Four of these pieces tie the front and rear rails of a field rover together, one on each side of each drive wheel, and each carries a wheel bearing; that makes 80 a year. The rails' inner faces are 160 mm apart, and both ends are welded to them all round. Midway between the rails a bearing block hangs below, its top face 30 mm under the rails' tops, on two M5 screws 42 mm apart that enter from above. Each screw runs in a 10 mm steel sleeve, put in from below. The block's foot is 54 mm long. Bumps push the block upward with up to 200 N, and the machine works in rain and mud.

The 30 mm between the rails' tops and the block is exactly a 30 mm square tube, so I use that in S235 with a 1.2 mm wall, sawn to 160 mm. Taken as simply supported, it carries 100 N x 59 mm = 5.9 N m at each screw. That is about 6 MPa at the drilled section, so strength doesn't decide the wall.

The top wall has 5.5 mm holes and the floor 10.2 mm holes. The sleeves pass the floor and bear under the top wall, so the screws can't crush the tube. These holes are drilled after welding, because heat moves the frame and the bearings must line up.

Welding shuts both ends. A 4 mm hole on top vents the hot air, and a 6 mm hole in the floor 7 mm from each end drains water, clear of the block's foot.

The model, in build123d:

```python
"""End member. One on each side of a drive wheel. It drains at both ends."""

from build123d import *

RAIL_W = 25
SQUARE = 30
TUBE_WALL = 1.2
TUBE_R = 2
CLEAR = {2: 2.4, 3: 3.4, 4: 4.5, 5: 5.5, 6: 6.6}  # clearance holes by screw size
CRUSH_D = 10  # sleeves that keep a bolt from crushing its tube
CRUSH_HOLE = CRUSH_D + 0.2
DRAIN_D, DRAIN_IN = 6, 7  # in the floor of each tube that is welded shut, this far from the weld
BLOCK_BOLTS = 42
TRACTOR_L = 210
VENT_X = -65
VENT_D = 4
BAY = TRACTOR_L - 2 * RAIL_W
HIGH = (Align.CENTER, Align.CENTER, Align.MAX)


def tube(w, h, wall, length, corner=TUBE_R):
    """Rectangular tube along x, about its middle."""
    with BuildPart() as piece:
        with BuildSketch(Plane.YZ):
            RectangleRounded(w, h, corner)
            RectangleRounded(w - 2 * wall, h - 2 * wall, corner - wall, mode=Mode.SUBTRACT)
        extrude(amount=length / 2, both=True)
    return piece.part


MEMBER_DRAINS = [s * (BAY / 2 - DRAIN_IN) for s in (-1, 1)]

with BuildPart() as member:
    add(tube(SQUARE, SQUARE, TUBE_WALL, BAY))
    with GridLocations(BLOCK_BOLTS, 0, 2, 1):
        Hole(CLEAR[5] / 2)
        Cylinder(CRUSH_HOLE / 2, SQUARE, align=HIGH, mode=Mode.SUBTRACT)
    with Locations((VENT_X, 0, SQUARE / 2)):
        Hole(VENT_D / 2, 2 * TUBE_WALL)  # vents the tube for welding
    with Locations(*[(x, 0, -SQUARE / 2) for x in MEMBER_DRAINS]):
        Cylinder(DRAIN_D / 2, 4 * TUBE_WALL, mode=Mode.SUBTRACT)

result = member.part
```
